Across the front of a sewage sampler's open box, this piece keeps a full can in and swings up by hand to let it out. It turns on a 6 mm sleeve, the datum, which ends 8 mm in front of the plane the piece rests on. A wing nut locks a washer on the sleeve's end, and a wave washer behind the piece presses it forward against that. A knob's M4 stud stands at x 183, y 58 mm (y is up). The knob clamps the other end, and two turns slacken it; the piece must leave the stud without the knob coming off, and its own weight should keep it engaged. Behind the resting plane lie the can's face at 1.5 mm, a scale on it at 1 mm and the box's rim at 3 mm. Above, a lid that juts out past the piece begins at y 209 mm. The can may push out with 100 N anywhere between. The air is damp, up to 50 °C. Make 200 a year.

The stud is hypot(183, 58) = 192 mm from the pivot. With 100 N at mid-span the moment is 4.8 N m, which gives about 11 MPa in a chamfered section 44 x 8 mm. ABS sheet carries that and does not rust. The 8 mm thickness ends level with the sleeve.

A slot 5.4 mm wide is curved about the pivot, so the stud passes with 0.7 mm each side. It opens at the lower edge: the closed end rests on the stud and gravity keeps it there. The stud lies 8 mm below the bar's centre line, which shortens the slot. Its lips are rounded to guide the stud in.

The outline is routed, with a 6.1 mm pivot hole. Its far end sweeps a radius of 207 mm and passes the lid by 2 mm. The back edges have 2 mm chamfers that ride over a can not quite pushed home, and the front edges have 1 mm for the hand.

The model, in FreeCAD:

```python
"""Swing bar, drawn level with the pivot at the origin and z = 0 on the resting plane. In place it is turned up by BAR_ANGLE."""

import math
import FreeCAD as App
import Part
from FreeCAD import Vector

BOX_L = 300
BOX_W = 280
BOX_GAP = 1
LOWER_Y = -BOX_GAP - BOX_L / 2
SCREW_IN = 9
DIVIDER_X = -52
PIVOT = (DIVIDER_X, -209)
KNOB = (BOX_W / 2 - SCREW_IN, LOWER_Y)
BAR_W, BAR_T, BAR_R, BAR_TAIL, BAR_L, BAR_ANGLE = 44, 8, 18, 7, 214, 20
BAR_RAMP = 2
BAR_EDGE = 1
BAR_HOLE = 6.1
BAR_REACH = math.hypot(KNOB[0] - PIVOT[0], KNOB[1] - PIVOT[1])
KNOB_OFF = math.degrees(math.atan2(KNOB[1] - PIVOT[1], KNOB[0] - PIVOT[0])) - BAR_ANGLE
HOOK_W, LIP_R = 5.4, (4, 1.5)  # the slot follows the knob's M4 stud round the pivot; its lips are rounded
HOOK_END = KNOB_OFF - math.degrees((HOOK_W / 2 - 2) / BAR_REACH)


def bar_blank():
    blank = Part.makeBox(BAR_L, BAR_W, BAR_T, Vector(-BAR_TAIL, -BAR_W / 2, 0))
    corners = [e for e in blank.Edges if abs(e.CenterOfMass.z - BAR_T / 2) < 0.01]
    return blank.makeFillet(BAR_R, corners)


def line(start, end):
    return Part.LineSegment(start, end).toShape()


def arc(center, start, end):
    """The shorter arc from start to end round center."""
    middle = (start - center) + (end - center)
    middle.normalize()
    return Part.Arc(start, center + middle * (start - center).Length, end).toShape()


def bar_outline():
    left, right = -BAR_TAIL, BAR_L - BAR_TAIL
    side = BAR_W / 2
    x0, x1, y1 = left + BAR_R, right - BAR_R, side - BAR_R
    pivot = Vector(0, 0, 0)
    corner = Vector(x1, -y1, 0)
    inner, outer = BAR_REACH - HOOK_W / 2, BAR_REACH + HOOK_W / 2

    # inner lip, between the straight side and the slot
    r = LIP_R[0]
    lip_y = -side + r
    lip_in = Vector(math.sqrt((inner - r) ** 2 - lip_y ** 2), lip_y, 0)
    in_side = Vector(lip_in.x, -side, 0)
    in_slot = lip_in * (inner / (inner - r))

    # outer lip, between the slot and the rounded corner
    r = LIP_R[1]
    d = corner.Length
    along = ((outer + r) ** 2 - (BAR_R - r) ** 2 + d ** 2) / (2 * d)
    across = math.sqrt((outer + r) ** 2 - along ** 2)
    u = corner * (1 / d)
    lip_out = u * along + Vector(u.y, -u.x, 0) * across
    out_slot = lip_out * (outer / (outer + r))
    out_corner = corner + (lip_out - corner) * (BAR_R / (BAR_R - r))

    # round end of the slot
    a = math.radians(HOOK_END)
    radial = Vector(math.cos(a), math.sin(a), 0)
    tangent = Vector(-math.sin(a), math.cos(a), 0)
    end_in, end_out = radial * inner, radial * outer
    end_top = radial * BAR_REACH + tangent * (HOOK_W / 2)

    edges = [
        arc(corner, out_corner, Vector(right, -y1, 0)),
        line(Vector(right, -y1, 0), Vector(right, y1, 0)),
        arc(Vector(x1, y1, 0), Vector(right, y1, 0), Vector(x1, side, 0)),
        line(Vector(x1, side, 0), Vector(x0, side, 0)),
        arc(Vector(x0, y1, 0), Vector(x0, side, 0), Vector(left, y1, 0)),
        line(Vector(left, y1, 0), Vector(left, -y1, 0)),
        arc(Vector(x0, -y1, 0), Vector(left, -y1, 0), Vector(x0, -side, 0)),
        line(Vector(x0, -side, 0), in_side),
        arc(lip_in, in_side, in_slot),
        arc(pivot, in_slot, end_in),
        Part.Arc(end_in, end_top, end_out).toShape(),
        arc(pivot, end_out, out_slot),
        arc(lip_out, out_slot, out_corner),
    ]
    return Part.Face(Part.Wire(edges))


bar = bar_blank()
bar = bar.makeChamfer(BAR_RAMP, [e for e in bar.Edges if abs(e.CenterOfMass.z) < 0.01])
bar = bar.makeChamfer(BAR_EDGE, [e for e in bar.Edges if abs(e.CenterOfMass.z - BAR_T) < 0.01])
bar = bar.common(bar_outline().extrude(Vector(0, 0, BAR_T)))
bar = bar.cut(Part.makeCylinder(BAR_HOLE / 2, BAR_T))

result = bar.removeSplitter()
Part.show(result)
```
